A lever is wanted that turns an aircraft's control surfaces, 360 a year, all alike for ailerons and tail. A push rod's ball link, 6 mm wide, joins it with a 4 mm shoulder screw that must lie straight under the hinge axis, 18 mm outside the surface's flat face; that face begins up to 27 mm behind the axis, is 1 mm plastic over a rib directly below the lever, and runs on for at least 50 mm more. The rod pushes and pulls with up to 220 N, at up to 25° to the chord, outdoors.

The pin sits ahead of the face that holds the lever, so the horn has to reach forward as well as out. I print it in PA12: arm and foot come as one piece, and the shape needs no tool.

The arm is a 6 mm web that runs from a 12 mm eye back onto the face. It is about 17 mm deep where the foot starts, and 220 N at 25° gives 199 N × 8.5 mm + 93 N × 28 mm on 289 mm³ there, or about 15 MPa of bending. The link sits beside the web, 6 mm off its middle, so 199 N × 6 mm on 102 mm³ also bends it sideways, by 12 MPa, and the push itself adds 2 MPa. That makes about 29 MPa at the web's corner, where printed PA12 bears about 45 MPa. The eye has a 4.2 mm hole for the shoulder screw.

Thin plastic would peel under a narrow foot. The foot is therefore 2 mm thick and 46 mm long, starts 28 mm behind the axis, and tapers from 28 mm wide at the front, where the pull is greatest, to 10 mm. The web stands along its middle, over the rib.

The model, in FreeCAD:

```python
"""Horn."""

import FreeCAD as App
import Part
from FreeCAD import Vector

SEAL = 1
SERVO_SIZE = (62, 42, 26)
ARM = 30
SERVO_Z = SERVO_SIZE[2] / 2 - SEAL
ROD_Z = SERVO_Z - ARM
LINK_PIN = 4
HORN_T = 6
FIT = 0.1

profile = [(-2, ROD_Z + 5.5), (1, ROD_Z - 5.8), (30, ROD_Z), (70, -2), (70, -1), (29, -1)]
points = [Vector(x, -HORN_T / 2, z) for x, z in profile]
web = Part.Face(Part.makePolygon(points + points[:1])).extrude(Vector(0, HORN_T, 0))

rod_end = Vector(0, -HORN_T / 2, ROD_Z)
eye = Part.makeCylinder(6, HORN_T, rod_end, Vector(0, 1, 0))
hole = Part.makeCylinder(LINK_PIN / 2 + FIT, HORN_T, rod_end, Vector(0, 1, 0))
horn = web.fuse(eye).removeSplitter().cut(hole)

points = [Vector(x, y, -0.1) for x, y in [(28, -14), (74, -5), (74, 5), (28, 14)]]
pad = Part.Face(Part.makePolygon(points + points[:1])).extrude(Vector(0, 0, -2))
pad = pad.makeFillet(3, [e for e in pad.Edges if e.BoundBox.ZLength > 1])

result = horn.fuse(pad).removeSplitter()
Part.show(result)
```
